- Holds one end of a lift shaft in a 10 mm steel web.
- Datum: shaft axis and the web's outer face.
- Web: bored 65 mm, with four M5 threads on a 78 circle.
- Bearing: spherical plain bearing, outer ring 55 x 20, pressed in from outside; ball 47 mm, shaft 35 mm.
- The bearing's middle lies 4 mm inside the datum face.
- A lever sweeps past 8.5 mm outside that face, over the screws.
- Load: about 10 kN radial while the shaft rocks 60 degrees. Light end thrust, always towards the inside of the web.
- Dry indoor use.
- 6,000 a year.

The housing has to bring a 55 mm bearing true into a 65 mm bore, and everything that matters is round. I turn it from S355 hollow bar: spigot first, then flange and bearing seat from the spigot, so that the two run true to each other.

Between bearing and web there is a 5 mm wall. The bearing's middle lies within the web's thickness, so the 10 kN goes straight into the plate and hardly loads the screws.

Thrust only comes inward, so one shoulder is enough: a lip 3 mm thick with a 48 mm bore, which the 47 mm ball clears. The outer side stays open for pressing the bearing in, with a 0.8 mm lead.

The flange is 92 mm across and 6 mm thick, which leaves 2.5 mm to the passing lever. Raised screw heads would be struck, so the four holes are countersunk. Zinc plating is enough indoors.

The model, in CadQuery:

```python
"""Bearing housing."""

import cadquery as cq

BEARING_D = 55
BEARING_OUTER = 20
HOUSING_D, HOUSING_FLANGE, HOUSING_CIRCLE, HOUSING_LENGTH, HOUSING_T = 65, 92, 78, 23, 6

CLEARANCE = {3: 3.4, 4: 4.5, 5: 5.5, 6: 6.6, 8: 9, 10: 11}  # ISO 273
COUNTERSINK = 2.3  # times the thread, for ISO 10642 heads

HOUSING_END, HOUSING_FLOOR = HOUSING_T - HOUSING_LENGTH, HOUSING_T - BEARING_OUTER
HOUSING_OUTSIDE = [(HOUSING_D / 2 - 1, HOUSING_END), (HOUSING_D / 2 - 0.02, HOUSING_END + 1), (HOUSING_D / 2 - 0.02, 0), (HOUSING_FLANGE / 2, 0), (HOUSING_FLANGE / 2, HOUSING_T)]
HOUSING_INSIDE = [(BEARING_D / 2 + 0.8, HOUSING_T), (BEARING_D / 2, HOUSING_T - 0.8), (BEARING_D / 2, HOUSING_FLOOR), (24, HOUSING_FLOOR), (24, HOUSING_END)]

result = (
    cq.Workplane("XZ")
    .polyline(HOUSING_OUTSIDE + HOUSING_INSIDE)
    .close()
    .revolve(360, (0, 0, 0), (0, 1, 0))
    .faces(">Z")
    .workplane(origin=(0, 0, HOUSING_T))
    .polarArray(HOUSING_CIRCLE / 2, 45, 360, 4)
    .cskHole(CLEARANCE[5], COUNTERSINK * 5, 90)
)
```
